An artificial leg's thigh socket is aligned on this part, which stands on the knee head. Heights are from the knee axis.
- Above, it meets a receiver with a spherical seat of radius 26, centred on the axis. Four M8 set screws, inclined 14°, press on its flanks at height 32. The standard head is 18 square at height 37, undercut to suit the screws.
- The receiver tilts 7° each way, then is locked.
- Below is an aluminium head, 38 wide, with a flat top at height 17. You may bore it from above.
- A 16 mm shaft crosses the head on the axis, with a flat on top at height 7.2. It must be kept from turning or sliding; only the top is within reach.
- Load: 147 Nm of bending with 1.2 kN of weight. Sweat and rain reach it.
- 1,000 a year.

The set screws take the 147 Nm at a lever of 33 mm, so one flank sees 4.5 kN. Aluminium or soft titanium would dent there, so I use stainless 420, turned from bar, milled on the flanks and toughened to 34 HRC.

The undercut leaves a neck 13.5 square at its narrowest. Bending there is about 75 MPa, or some 105 with the notch effect, which a 3.5 root radius keeps low.

Below the dome a 22 mm stem goes down into the head, and the shaft runs straight through it. That squares the pyramid and locks it against pull without a further fastener. The stem keeps 3 mm of steel on each side of the 16 mm bore and ends 12 below the axis. Stem and bore are ground after hardening.

An M5 thread runs down the middle, with clearance above height 19, so a set screw put in from the top bears on the shaft's flat.

CAD program (CadQuery, mm):

```python
"""Knee pyramid."""

import math
import cadquery as cq

EDGE = 0.5  # lead-in chamfers
SLIP = 0.03
DOME_R, DOME_BASE = 26, 17
PYRAMID_D, PYRAMID_SIDE, PYRAMID_FOOT, PYRAMID_TOP = 21, 18, 24, 37
FLANK, PYRAMID_ROOT = 14, 3.5  # undercut of the flanks and the radius at their root, which leaves a neck 13.5 square
STEM_D, STEM_END, STEM_ROOT = 22, -12, 1  # the knee shaft runs through the pyramid's stem, and so squares and locks it
LOCK_M, LOCK_TOP = 5, 19  # a set screw down the pyramid holds the shaft by its flat
SHAFT_D = 16


def lean(angle):
    return math.tan(math.radians(angle))


FLANK_CUT = [(PYRAMID_SIDE / 2 - (PYRAMID_TOP - PYRAMID_FOOT) * lean(FLANK), PYRAMID_FOOT), (DOME_R, PYRAMID_FOOT), (DOME_R, PYRAMID_TOP), (PYRAMID_SIDE / 2, PYRAMID_TOP)]


def pyramid():
    """Dome and undercut pyramid, about the dome's centre. The wearer on the forefoot bends its neck with 105 MPa."""
    dome = cq.Workplane("XY").sphere(DOME_R, angle1=math.degrees(math.asin(DOME_BASE / DOME_R)))
    post = (
        cq.Workplane("XY", origin=(0, 0, DOME_BASE))
        .circle(PYRAMID_D / 2)
        .extrude(PYRAMID_TOP - DOME_BASE)
        .faces(">Z")
        .chamfer(2 * EDGE)
    )
    flank = (
        cq.Workplane("XZ")
        .polyline(FLANK_CUT)
        .close()
        .extrude(DOME_R, both=True)
        .edges("|Y")
        .edges("<X")
        .fillet(PYRAMID_ROOT)
    )
    body = dome.union(post)
    for k in range(4):
        body = body.cut(flank.rotate((0, 0, 0), (0, 0, 1), 90 * k))
    return body


r = (STEM_D - SLIP) / 2
stem = (
    cq.Workplane("XZ")
    .moveTo(0, STEM_END)
    .lineTo(r - EDGE, STEM_END)
    .lineTo(r, STEM_END + EDGE)
    .lineTo(r, DOME_BASE - STEM_ROOT)
    .tangentArcPoint((r + STEM_ROOT, DOME_BASE), relative=False)
    .lineTo(r + 2 * STEM_ROOT, DOME_BASE)
    .lineTo(0, PYRAMID_FOOT)
    .close()
    .revolve(360, (0, 0, 0), (0, 1, 0))
)
shaft = cq.Workplane("XZ").circle(SHAFT_D / 2).extrude(STEM_D, both=True)
lock = cq.Workplane("XY").circle(LOCK_M / 2).extrude(LOCK_TOP)
lock_entry = (
    cq.Workplane("XY", origin=(0, 0, LOCK_TOP))
    .circle((LOCK_M + 0.3) / 2)
    .extrude(PYRAMID_TOP - LOCK_TOP)
)

result = pyramid().union(stem).cut(shaft).cut(lock).cut(lock_entry)
```
